A finger's root joint is turned through a right-angle bevel pair at 1:1, and this is the driven gear. Its mate has 16 teeth of module 0.8 and 20° pressure angle, with the cone's apex where the two axes cross. Along the joint axis from that point, the link's yoke ends in a 6.8 mm collar at 4.3 mm, and an ear with a ball bearing begins at 7.5 mm; the bearing's inner ring is 5.5 mm across, and its outer ring starts at 7.6 mm. The shaft has six round flutes of 1.6 mm radius, 5.2 mm over 4.1 mm, and is made 0.015 mm larger than these diameters for a press fit. The link's crossbar, which turns with the gear, passes 7.5 mm from the axis. Peak torque is 1.71 N m in both directions, without oil. We need 30 a year.

A 1:1 pair means 16 teeth here too, on a 45° cone. The teeth run from 4.3 mm to the back cone, about 3 mm of face. The outside diameter is 13.6 mm, which stays clear of the crossbar.

At the mean radius of 5.35 mm the teeth carry 1.71 / 0.00535 = 320 N, and their roots see about 500 MPa. With dry running as well, that asks for 16MnCr5, case-hardened.

At the front only about 0.5 mm of steel is left between the tooth roots and the bore's lead-in, which is no place for a keyway. The bore takes the shaft's flutes in a press fit.

The back face stops at 7.3 mm. A 6.8 mm hub stands 0.2 mm proud of it and touches the bearing's inner ring alone.

The blank is turned and the teeth are milled. The bore is wire-cut after hardening, because the quench would spoil its fit.

CAD program (CadQuery, mm):

```python
"""Base wheel."""

import math
import cadquery as cq

LEAD_IN = 0.3
FLUTES = 6
FLUTE_R = 1.6
FLUTE_ROOT = 4.1
BASE_MODULE = 0.8
PRESSURE_ANGLE = 20
BACKLASH = 0.03
TIP_LAND = 0.15


class Bevel:
    """A straight bevel gear with its cone's apex at the origin; front, back and hub_end are measured from there along -Z."""

    def __init__(self, module, teeth, mate, front, back, hub_d, hub_end):
        self.module = module
        self.teeth = teeth
        self.mate = mate
        self.front = front
        self.back = back
        self.hub_d = hub_d
        self.hub_end = hub_end

    @property
    def cone(self):
        return self.module * math.hypot(self.teeth, self.mate) / 2

    @property
    def angle(self):
        return math.atan2(self.teeth, self.mate)

    def heel(self, rise):
        """Radius and z on the back cone, rise over the pitch circle."""
        return self.module * self.teeth / 2 + rise * math.cos(self.angle), -self.module * self.mate / 2 + rise * math.sin(self.angle)

    def half_gap(self, rise):
        """Half the width of a tooth gap there: the involute of the equivalent spur gear, and a fillet at the root."""
        pitch_r, pressure, half = self.cone * math.tan(self.angle), math.radians(PRESSURE_ANGLE), 0
        for _ in range(4):
            roll = math.acos(min(1, pitch_r * math.cos(pressure) / math.hypot(pitch_r + rise, half)))
            turn = (math.pi * self.module + BACKLASH) / (4 * pitch_r) - (math.tan(pressure) - pressure) + (math.tan(roll) - roll)
            half = (pitch_r + rise) * math.tan(turn)
        return half - min(0, rise + 0.7 * self.module) ** 2


wheel = Bevel(BASE_MODULE, 16, 16, 4.3, 7.3, 6.8, 7.5)
seat_d = 5.2


def spline_bore(depth):
    flutes = cq.Workplane("XY").polarArray(FLUTE_ROOT / 2 + FLUTE_R, 0, 360, FLUTES).circle(FLUTE_R).extrude(-depth)
    return cq.Workplane("XY").circle(seat_d / 2).extrude(-depth).cut(flutes)


def bevel_blank(gear):
    """The turned outline from the front face to the end of the hub."""
    tip_r, tip_z = gear.heel(gear.module)
    land, slope = tip_r - TIP_LAND, math.tan(gear.angle)
    return [(tip_r * gear.front / -tip_z, -gear.front), (land, tip_z * land / tip_r), (land, tip_z - TIP_LAND * slope),
            (tip_r - (gear.back + tip_z) / slope, -gear.back), (gear.hub_d / 2, -gear.back), (gear.hub_d / 2, -gear.hub_end)]


def tooth_gap(gear):
    """One gap, on +X: its outline on the back cone, drawn in toward the apex."""
    pitch_r, pitch_z = gear.heel(0)
    outlines = []
    for k in (1.1, 0.5):
        flank = [(k * gear.half_gap(f * gear.module), -k * f * gear.module) for f in (-1.25, -0.8, -0.4, 0, 0.6, 1.2)]
        other = [(-x, y) for x, y in reversed(flank)]
        plane = cq.Plane(origin=(k * pitch_r, 0, k * pitch_z), xDir=(0, 1, 0), normal=(-pitch_r, 0, -pitch_z))
        outlines.append(cq.Workplane(plane).spline(flank).lineTo(*other[0]).spline(other).close().val())
    return cq.Solid.makeLoft(outlines, True)


def bevel(gear):
    gap = tooth_gap(gear)
    gaps = cq.Workplane("XY").polarArray(0, 0, 360, gear.teeth).eachpoint(lambda loc: gap.moved(loc))
    return (
        cq.Workplane("XZ")
        .polyline([(0, -gear.front), *bevel_blank(gear), (0, -gear.hub_end)])
        .close()
        .revolve(360, (0, 0, 0), (0, 1, 0))
        .cut(gaps)
    )


result = (
    bevel(wheel)
    # The pilot hole of a splined bore, with its lead-in.
    .faces(">Z")
    .workplane(origin=(0, 0, -wheel.front))
    .cskHole(round(FLUTE_ROOT - 0.1, 1), seat_d + 2 * LEAD_IN, 90)
    .cut(spline_bore(wheel.hub_end))
)
```
